Each leg of a straddle stacker joins the mast through a welded box. This part closes the box at the bottom.

- Datum: the corner where the mast upright's outer face meets the cross plate at the front; x runs outward, y rearward.
- The opening is 398 mm in x, up to the leg's outer plate, and 139 mm in y, up to the root plate.
- Behind the root plate, from x 312 to 398, the leg's bottom flange continues at the same level, 86 mm wide and 12 mm thick. With the heaviest load it pulls rearward with 80 kN, which must reach the cross plate.
- A rib stands on the floor from x 300 to 312. Its lower front corner is cut away by 15 mm, so water can pass.
- Wash water must not collect in the box.
- 60 a year.

The floor looks like a lid but is part of the leg: it carries the bottom flange's pull on to the cross plate. So I give it the flange's 12 mm and set it at the flange's level. The force then runs straight through, at 80,000 / (86 × 12) = 78 MPa even if it doesn't spread sideways.

It is a plain S355 rectangle, 398 x 139 mm, cut by laser and welded to the plates around it. The one feature is a 20 mm drain at x 199, y 77. That is more than 100 mm from the strip that carries the pull, so it doesn't weaken it. Water from beyond the rib reaches the drain through the rib's cut corner.

CAD program (build123d, mm):

```python
"""Root floor. x = 0 is the middle of its length, 199 mm outward from the brief's datum; y = 0 is at the cross plate, z = 0 the underside."""

from build123d import *

Z = Vector(0, 0, 1)
PLATE = 15
MAST_HALF = 350
FLANGE_T = 20
CHANNEL = 114
DEPTH = CHANNEL + 2 * FLANGE_T
LEG_X = 760
LEG_T = 12


def at(point, axis=Z, across=None):
    """A place at point with its z along axis and its x along across."""
    return Plane(Vector(point), x_dir=across, z_dir=axis).location


def rod(d, points, axis, length, mode=Mode.ADD):
    """Round bars that start at points."""
    with Locations(*(at(p, axis) for p in points)):
        Cylinder(d / 2, length, align=(Align.CENTER, Align.CENTER, Align.MIN), mode=mode)


def drill(d, points, axis, depth):
    rod(d, points, axis, depth, Mode.SUBTRACT)


with BuildPart() as floor:
    Box(LEG_X - LEG_T - MAST_HALF, DEPTH - PLATE, LEG_T, align=(Align.CENTER, Align.MIN, Align.MIN))
    drill(20, [(0, DEPTH / 2)], Z, LEG_T)  # drain

result = floor.part
```
